Left half of a head that shoots balls between two wheels. Datum: x forward from the tilt axis, y up and z left from the ball line; mm.

- Right half: meets at z = 0; M3 × 30 bolts at (21.5, ±36.5) and (97.8, ±30.3), lock nuts on this side.
- Wheels: 52 × 14, at (68.5, ±45), pushed apart by about 13 N.
- Lower wheel's motor: 27.7 across, 37.8 long, face at z = 18, boss 10, two M2.5 holes 16 apart. Its cap seats at z = 44, with 2.9 screws at x = 68.5 ± 20.2.
- Head turns by hand on a 48 tube from x = 11; flange radius 26, lug radius 28.4 at its corners, at x = 28.6 to 31.4. A foam pad, 10 × 10 × 2.5, gives friction.
- Muzzle ring at x = 103: spigot 49.4 × 4.4, side lug to radius 26.2.
- Balls of 40.0 to 40.6 stay on the wheels' middle however the head is turned.
- 10,000 a year.

This shell is a bearing, a motor mount and a ball guide at once, so it is one ABS moulding that opens at the seam.

The wheel case is 153 mm high and 61.5 mm long, with 2.3 mm walls, and clears the tyres by at least 2 mm. The motor sits outside the wall, in a round pod, and its boss centres in a 10.1 mm hole. Its screws go in from the wheel's side.

At the rear, two ribs carry the bearing on round the tube between the outer walls, with the flange's groove between them. A square pocket holds the foam pad, squeezed to 1.65 mm against the tube.

Two rails run at z = 20.6 mm, 0.5 to 0.9 mm from the ball, and end at the wheels. When the head lies on its side, the ball rests on them and still meets the tyres' middle.

Six-sided pockets hold the lock nuts, and sockets round the bolt holes line up the halves.

The model, in FreeCAD:

```python
"""Head shell left."""

import math
import FreeCAD as App
import Part
from FreeCAD import Vector

RIB = 1.6
DRAFT, RIB_DRAFT = 1, 0.6
PILOT = 2.3
CLEAR = 3.3
BOSS, NUT_FLATS, SPIGOT = 9, 5.6, 5.8  # bolt bosses of the split housings
TUBE_R = 24
FLANGE_X = (28.6, 31.4)
LUG_R = 28.5
HEAD_REAR, MUZZLE, CASE_X, CASE_HIGH, CASE_HALF, EAR, SHELL_WALL = 11, 103, (38, 99.5), 76.5, 18, (12.5, 47), 2.3
BARREL_R, MUZZLE_R, MUZZLE_IN, RIB_R = 25.7, 28.5, 23.3, 32
CASE = [(EAR[0], -EAR[1], 13), (CASE_X[0], -EAR[1], 2), (CASE_X[0], -CASE_HIGH, 27), (CASE_X[1], -CASE_HIGH, 30),
        (CASE_X[1], CASE_HIGH, 30), (CASE_X[0], CASE_HIGH, 27), (CASE_X[0], EAR[1], 2), (EAR[0], EAR[1], 13)]
HEAD_BOLTS = [(x, y * side) for x, y in ((21.5, 36.5), (97.8, 30.3)) for side in (-1, 1)]
HEAD_NUT_Z = 10
WHEEL_X = 68.5
WHEEL_Y = 45
RAIL_Y, RAIL_Z = 4, 20.6  # two rails in each shell keep the ball on the wheels' middle when the head is rolled
RING_SPIGOT = (24.7, 4.4)
RING_LUG = (26.2, 2.6, 14)
POD_R = 17
POD_Z = 44
POD_SCREWS = 20.2
POD_EAR = (4.2, 9, 3.5)
MOTOR_D = 27.7
MOTOR_HOLES = [(-8, 0), (8, 0)]
ROLL_PAD, ROLL_PAD_AT = (10, 2.5, 1), (19.4, 25.65)  # foam, squeezed 34%


def figure(points, z=0):
    """A closed outline through (x, y) or (x, y, corner radius)."""
    corners = []
    for before, p, after in zip(points[-1:] + points, points, points[1:] + points[:1]):
        at = Vector(p[0], p[1], z)
        a, b = (Vector(q[0] - p[0], q[1] - p[1], 0).normalize() for q in (before, after))
        half, r = a.getAngle(b) / 2, p[2] if len(p) > 2 else 0
        if r:
            corners.append((at + a * (r / math.tan(half)),
                            at + (a + b).normalize() * (r / math.sin(half) - r),
                            at + b * (r / math.tan(half))))
        else:
            corners.append((at,))
    edges = []
    for corner, after in zip(corners, corners[1:] + corners[:1]):
        if len(corner) > 1:
            edges.append(Part.Arc(*corner).toShape())
        edges.append(Part.LineSegment(corner[-1], after[0]).toShape())
    return Part.Wire(edges)


def inset(points, depth):
    """The anticlockwise outline with every side moved inward."""
    moved = []
    for before, p, after in zip(points[-1:] + points, points, points[1:] + points[:1]):
        a, b = (Vector(q[0] - o[0], q[1] - o[1], 0).normalize() for o, q in ((before, p), (p, after)))
        shift = Vector(-a.y - b.y, a.x + b.x, 0) * (depth / (1 + a.dot(b)))
        moved.append((p[0] + shift.x, p[1] + shift.y, *(max(r - math.copysign(depth, a.cross(b).z), 0.5) for r in p[2:])))
    return moved


def oblong(x0, x1, y0, y1, *radius):
    return [(x0, y0, *radius), (x1, y0, *radius), (x1, y1, *radius), (x0, y1, *radius)]


def drafted(points, wide, narrow, angle=DRAFT):
    """The outline lies at the height `wide`, and draws in toward `narrow`."""
    depth = abs(narrow - wide) * math.tan(math.radians(angle))
    return Part.makeLoft([figure(points, wide), figure(inset(points, depth), narrow)], True, True)


def pin(x, y, root, tip, d, angle=RIB_DRAFT):
    """A boss, or the core of a hole: d across at its tip, wider at its root."""
    high, base, way = abs(tip - root), Vector(x, y, root), Vector(0, 0, math.copysign(1, tip - root))
    if angle:
        return Part.makeCone(d / 2 + high * math.tan(math.radians(angle)), d / 2, high, base, way)
    return Part.makeCylinder(d / 2, high, base, way)


def turned(points, arc=360):
    """An outline of (x, radius) turned about X, the middle of the arc on top."""
    body = Part.Face(figure(points)).revolve(Vector(0, 0, 0), Vector(1, 0, 0), arc)
    return body.rotated(Vector(0, 0, 0), Vector(1, 0, 0), 90 - arc / 2)


def hexagon(x, y, flats, turn=0):
    r = flats / 2 / math.cos(math.radians(30))
    angles = [math.radians(turn + 60 * i) for i in range(6)]
    return [(x + r * math.cos(a), y + r * math.sin(a)) for a in angles]


def bolt_pockets(bolts, nut_z, top):
    """Outside of a split housing: six-sided pockets for the nuts down to nut_z."""
    flats = NUT_FLATS + 2 * (top - nut_z) * math.tan(math.radians(RIB_DRAFT))
    return [drafted(hexagon(x, y, flats, 30), top, nut_z, RIB_DRAFT) for x, y in bolts]


POD_BOSSES = [(WHEEL_X + way * POD_SCREWS, -WHEEL_Y) for way in (-1, 1)]


def pod_plan(z, depth=0):
    """The motor pod with its two screw ears, every side moved inward by depth."""
    r, ear, blend = POD_R - depth, POD_EAR[0] - depth, 3 + depth
    y = ear + blend
    x = math.sqrt((r + blend) ** 2 - y ** 2)  # centre of the blend between pod and ear
    tx, ty = x * r / (r + blend), y * r / (r + blend)
    middle = Vector(x, y, 0) + (Vector(-x, -y, 0).normalize() + Vector(0, -1, 0)).normalize() * blend
    edges = []
    for side in (1, -1):
        def at(px, py):
            return Vector(side * px, side * py, z)
        edges += [
            Part.Arc(at(POD_SCREWS, -ear), at(POD_SCREWS + ear, 0), at(POD_SCREWS, ear)).toShape(),
            Part.LineSegment(at(POD_SCREWS, ear), at(x, ear)).toShape(),
            Part.Arc(at(x, ear), at(middle.x, middle.y), at(tx, ty)).toShape(),
            Part.Arc(at(tx, ty), at(0, r), at(-tx, ty)).toShape(),
            Part.Arc(at(-tx, ty), at(-middle.x, middle.y), at(-x, ear)).toShape(),
            Part.LineSegment(at(-x, ear), at(-POD_SCREWS, ear)).toShape(),
        ]
    return Part.Wire(edges)


def shell_skin():
    rib = FLANGE_X[0] - 2.4, FLANGE_X[1] + 2.4
    tube = [(HEAD_REAR, 0), (MUZZLE, 0), (MUZZLE, MUZZLE_IN - 0.2), (MUZZLE - 0.35, MUZZLE_R), (MUZZLE - 5.5, MUZZLE_R, 0.8), (MUZZLE - 5.8, BARREL_R + 0.8), (MUZZLE - 7.2, BARREL_R + 0.8),
            (MUZZLE - 7.5, MUZZLE_R - 0.5, 0.9), (MUZZLE - 10, MUZZLE_R - 0.5, 1), (MUZZLE - 10.5, BARREL_R), (rib[1] + 1, BARREL_R), (rib[1], RIB_R, 1.5), (rib[0], RIB_R, 1.5),
            (rib[0] - 1, MUZZLE_R), (HEAD_REAR + 0.6, MUZZLE_R, 1)]
    skin = turned(tube, 180)
    case = drafted(CASE, 0, CASE_HALF)
    case = case.makeFillet(3, [e for e in case.Edges if e.CenterOfMass.z > CASE_HALF - 0.01])
    skin = skin.fuse(case).removeSplitter()
    skin = skin.fuse([drafted(oblong(x - 5, MUZZLE - 0.4, y - 5.2, y + 5.2, 3), 0, CASE_HALF + 0.6) for x, y in HEAD_BOLTS[2:]])
    low = CASE_HALF - 1
    pod = Part.makeLoft([pod_plan(low), pod_plan(POD_Z, (POD_Z - low) * math.tan(math.radians(0.5)))], True, True)
    skin = skin.fuse(pod.translated(Vector(WHEEL_X, -WHEEL_Y, 0))).removeSplitter()
    skin = skin.cut(pin(WHEEL_X, -WHEEL_Y, POD_Z, CASE_HALF, MOTOR_D + 0.8))  # the motor's well
    skin = skin.cut([pin(x, y, POD_Z, POD_Z - 9, PILOT, 0) for x, y in POD_BOSSES])
    return skin.cut(bolt_pockets(HEAD_BOLTS, HEAD_NUT_Z, CASE_HALF + 1))


inside, bearing = CASE_HALF - SHELL_WALL, TUBE_R + 0.15
groove, (spigot, deep) = (FLANGE_X[0] - 0.1, FLANGE_X[1] + 0.1), RING_SPIGOT
bore = [(HEAD_REAR - 1, 0), (MUZZLE + 1, 0), (MUZZLE + 1, spigot + 0.15), (MUZZLE - deep - 0.15, spigot + 0.15), (MUZZLE - deep - 0.2, MUZZLE_IN),
        (groove[1] + 0.1, MUZZLE_IN), (groove[1], LUG_R + 0.3), (groove[0], LUG_R + 0.3), (groove[0] - 0.1, bearing), (groove[0] - 3.2, bearing), (groove[0] - 3.4, 25.4),
        (HEAD_REAR + 2.8, 25.4), (HEAD_REAR + 2.6, bearing), (HEAD_REAR - 1, bearing)]

room = drafted(inset(CASE, SHELL_WALL), -1, inside)
room = room.cut(drafted(oblong(groove[0] - 2.4, groove[1] + 2.4, -RIB_R, RIB_R), inside + 1, -2, RIB_DRAFT))  # two ribs carry the roll bearing all round
room = room.fuse(drafted(oblong(groove[0] - 0.1, groove[1] + 0.1, -RIB_R - 1, RIB_R + 1), -1, inside, RIB_DRAFT)).removeSplitter()
for x0, x1 in ((groove[1] + 1, WHEEL_X - 20), (WHEEL_X + 20, CASE_X[1])):
    room = room.cut([drafted(oblong(x0, x1, y - 1.05, y + 1.05), inside + 1, -2, RIB_DRAFT) for y in (-24.3, 24.3)])  # lead the ball to the wheels, and from them to the muzzle
room = room.cut([pin(x, y, inside + 1, -2, BOSS) for x, y in HEAD_BOLTS])
room = room.fuse(turned(bore))
(x, z), size = ROLL_PAD_AT, ROLL_PAD[0]
room = room.fuse(drafted(oblong(x - size / 2 - 0.3, x + size / 2 + 0.3, -size / 2 - 0.3, size / 2 + 0.3), 20, z))  # the roll pad's seat
room = room.fuse(drafted(oblong(MUZZLE - deep - 0.25, MUZZLE - RING_LUG[1] + 0.2, -3.5, 3.5), 20, RING_LUG[0] + 0.2))  # takes the spin ring's lug
room = room.fuse([pin(x, y, inside - 1, POD_Z - 10.5, 3.2) for x, y in POD_BOSSES]).removeSplitter()

shell = shell_skin().cut(room)
rail = [(groove[1] + 0.5, MUZZLE_IN), (groove[1] + 0.6, RAIL_Z + 1.6), (groove[1] + 12, RAIL_Z), (WHEEL_X - 3, RAIL_Z), (WHEEL_X, MUZZLE_IN)]
for y in (-RAIL_Y, RAIL_Y):
    outline = Part.makePolygon([Vector(px, y - RIB / 2, pz) for px, pz in rail + rail[:1]])
    shell = shell.fuse(Part.Face(outline).extrude(Vector(0, RIB, 0)))
shell = shell.cut(pin(WHEEL_X, -WHEEL_Y, inside, CASE_HALF, 10.1, 0))  # centres the motor's boss
shell = shell.cut([pin(WHEEL_X + x, y - WHEEL_Y, inside, CASE_HALF, 2.8, 0) for x, y in MOTOR_HOLES])

# the bolt holes, with sockets for the other half's spigots
shell = shell.cut([pin(x, y, -1, 1.7, SPIGOT + 0.15, 2) for x, y in HEAD_BOLTS])
shell = shell.cut([pin(x, y, -2, HEAD_NUT_Z + 0.1, CLEAR - 0.1) for x, y in HEAD_BOLTS])

result = shell.removeSplitter()
Part.show(result)
```
